A robot vacuum cleaner drives on smooth wood, tile and laminate, and this part gives its wheel grip. The moulded rim has a flange, and from that face outward a seat 14.8 mm wide, 52 mm across at the flange and narrowing by 0.6° a side, with eight equally spaced ribs along it, 1.2 mm high and 2 wide at the flange, their flanks also narrowing by 0.6° a side. The axle runs 30 mm above the floor; the opening round the wheel ends 2 mm beyond the rim's open end and is 65 mm long. At stall the drive pulls 4 N at the floor, and someone leaning on the robot can press 150 N on one wheel. We need 200,000 a year, fitted by hand without glue.

Grip without marks on the floor, and fitting without glue, call for a soft ring stretched over the rim. TPE does this and can be injection moulded.

The bore is 1% under the seat, about 0.5 mm on the diameter, and follows its taper. That holds the tyre on. Eight grooves in the bore take the rim's ribs, which carry the 4 N pull, so the tyre doesn't depend on friction.

The moulded radius is 30 mm; stretching adds about 0.2. Two rows of 24 cross grooves, 1.4 mm deep and 2.6 wide, are staggered by half a pitch, so the rows are never both at a groove. A smooth band 2 mm wide runs between them. The mould parts in that band, and each row's grooves open to their own side, so both halves draw straight.

CAD program (build123d, mm):

```python
"""Tyre. Two staggered rows of tread blocks; it is stretched over the rim and keyed to it. z runs outward along the axle, and the rim's flange ends at z = 18.2."""

import math
from build123d import *

DRAFT, FINE = 1, 0.6  # draft of walls, and of ribs, bosses and bores
WHEEL_R = 30
WHEEL_W = 16
TRACK = 236
TYRE_T = 4
TREADS, TREAD_DEPTH, SPOKES = 24, 1.4, 8
TYRE_STRETCH = 0.01
CASE_X = 93
WHEEL_IN = TRACK / 2 - CASE_X - WHEEL_W / 2
LOW = (Align.CENTER, Align.CENTER, Align.MIN)


def lean(height, draft=DRAFT):
    return height * math.tan(math.radians(draft))


def oblong(width, length, corner=0, at=(0, 0), grow=0):
    with BuildSketch() as outline:
        with Locations(at):
            if corner and corner + grow > 0.2:
                RectangleRounded(width + 2 * grow, length + 2 * grow, corner + grow)
            else:
                Rectangle(width + 2 * grow, length + 2 * grow)
    return outline.sketch


def prism(outline, z0, z1, draft=DRAFT):
    """The outline at z0, drawn up or down to z1 and narrowing by the draft."""
    face = outline.face()
    way = face.normal_at() * abs(z1 - z0)
    solid = Solid.extrude_taper(face, way, draft) if draft else Solid.extrude(face, way)
    return Pos(0, 0, z0) * (solid if solid.center().Z * (z1 - z0) > 0 else solid.mirror(Plane.XY))


def peg(at, d, z0, z1, draft=FINE):
    """A round pin or hole of diameter d at z0, narrowing toward z1."""
    plane = Plane((at[0], at[1], z0), x_dir=(0.6, 0.8, 0), z_dir=(0, 0, z1 - z0))
    if not draft:
        return Solid.make_cylinder(d / 2, abs(z1 - z0), plane)
    return Solid.make_cone(d / 2, d / 2 - lean(abs(z1 - z0), draft), abs(z1 - z0), plane)


RIM_SEAT = WHEEL_R - TYRE_T


def tyre_keys(grow=0):
    return [Rot(0, 0, 360 * k / SPOKES) * prism(oblong(3, 2, 0, (RIM_SEAT - 0.3, 0), grow), WHEEL_IN + 1.2, WHEEL_IN + WHEEL_W, FINE) for k in range(SPOKES)]


# Drawn as moulded; the stretch adds about 0.2 to its radius
z0, z1 = WHEEL_IN + 1.2, WHEEL_IN + WHEEL_W
with BuildPart() as tyre:
    with Locations((0, 0, z0)):
        Cylinder(WHEEL_R, z1 - z0, align=LOW)
    fillet(tyre.edges().filter_by(GeomType.CIRCLE), 0.8)
    for row, (outer, inner) in enumerate(((z0, (z0 + z1) / 2 - 1), (z1, (z0 + z1) / 2 + 1))):
        add([Rot(0, 0, 360 * (k + 0.25 + row / 2) / TREADS) * prism(oblong(2 * TREAD_DEPTH, 2.6, 0, (WHEEL_R, 0)), outer, inner) for k in range(TREADS)], mode=Mode.SUBTRACT)
    add([peg((0, 0), 2 * RIM_SEAT * (1 - TYRE_STRETCH), z0, z1), *tyre_keys(0.05)], mode=Mode.SUBTRACT)

result = tyre.part
```
